Cleats for a nailer hang by their heads in a rail inside the magazine. Design that rail.

x starts at the rear face of the nose's shear plate, y at the nose corner, and z = 0 is the middle.

- Cleats: 1.6 thick, head 9.5 wide from y = 62 to 64.5, shank 3 wide below. The rail takes 150.
- A pusher with a head 9 wide and a 2.6 web slides behind them and must stay guided with a full load, when its front is at x = 238.
- The two body halves close round the rail. Their open end is rounded: it lies at x = 268 beside the rail's top, and further forward lower down.
- A 3 mm pin from the far half, at (75.7, 55.5), holds the rail lengthwise.
- When unhooked, the feed spring's hook plate can retract as far as x = 244, occupying y 39.5 to 54.5 close beside the middle.

Feed force is up to 16 N. Dry, dusty; 4,000 a year.

A constant section 267 mm long suits rolling: 1 mm DC01 strip, inside bend radius 1 mm, blackened. Steel lips stand up to sliding cleat heads that would score a cast slot.

The upper box is 11.8 mm wide and 3.5 mm high inside, so heads move freely. The slot below is 3.6 mm, which leaves the shank 0.3 mm a side and keeps the strip in line with the nose. From the slot, two skirts run down to y = 44 and guide shanks and pusher web.

The rail starts 0.5 mm behind the shear plate and ends at x = 267.7. With 150 cleats loaded, that leaves 30 mm of pusher engaged.

Behind x = 240.7 the skirts are cut away below y = 58. Otherwise the retracted hook plate would strike them. A 3.5 mm hole in the far skirt takes the pin with play, since the pin only stops the rail sliding.

CAD program (FreeCAD, mm):

```python
"""Rail. x starts at its front end, 0.5 mm behind the shear plate; y and z are the brief's, the far half at negative z.

The constants give x from the axis of the ram's liner, which lies 5.7 mm behind the shear plate's rear face.
"""

import FreeCAD as App
import Part
from FreeCAD import Vector

LINER = 22
LINER_WALL = 1.5
SHEAR_T = 3.8
CHANNEL_X = LINER_WALL - LINER / 2
NOSE_X = CHANNEL_X + SHEAR_T
RAIL_T, RAIL_R, RAIL_HALF, RAIL_GAP, RAIL_END = 1, 1, 5.9, 1.8, 262
RAIL_TOP, RAIL_LIP, RAIL_HEM, SKIRT_END, SKIRT_CUT = 65.5, 62, 44, 235, 58
RAIL_FROM = NOSE_X + 0.5
RAIL_PIN_AT = (70, 55.5)
RAIL_HOLE_D = 3.5


def along_magazine(half, length):
    """A section given as (y, z, radius) for one side, drawn out along x."""
    corners = half + [(y, -z, r) for y, z, r in half[::-1]]
    points = [Vector(0, y, z) for y, z, _ in corners]
    section = Part.Face(Part.makePolygon(points + points[:1]))
    bar = section.extrude(Vector(length, 0, 0))
    for y, z, radius in corners:
        if radius > 0:
            middle = Vector(length / 2, y, z)
            edge = min(bar.Edges, key=lambda e: e.CenterOfMass.distanceToPoint(middle))
            bar = bar.makeFillet(radius, [edge])
    return bar


t, r, big = RAIL_T, RAIL_R, RAIL_R + RAIL_T
rail = along_magazine([(RAIL_TOP, RAIL_HALF, r), (RAIL_LIP, RAIL_HALF, r), (RAIL_LIP, RAIL_GAP, big), (RAIL_HEM, RAIL_GAP, 0), (RAIL_HEM, RAIL_GAP + t, 0),
                       (RAIL_LIP - t, RAIL_GAP + t, r), (RAIL_LIP - t, RAIL_HALF + t, big), (RAIL_TOP + t, RAIL_HALF + t, big)], RAIL_END - RAIL_FROM)
pin_hole = Part.makeCylinder(
    RAIL_HOLE_D / 2, 5, Vector(RAIL_PIN_AT[0] - RAIL_FROM, RAIL_PIN_AT[1], 0), Vector(0, 0, -1)
)
skirt = Part.makeBox(40, 20, 20, Vector(SKIRT_END - RAIL_FROM, SKIRT_CUT - 20, -10))

result = rail.cut(pin_hole).cut(skirt)
Part.show(result)
```
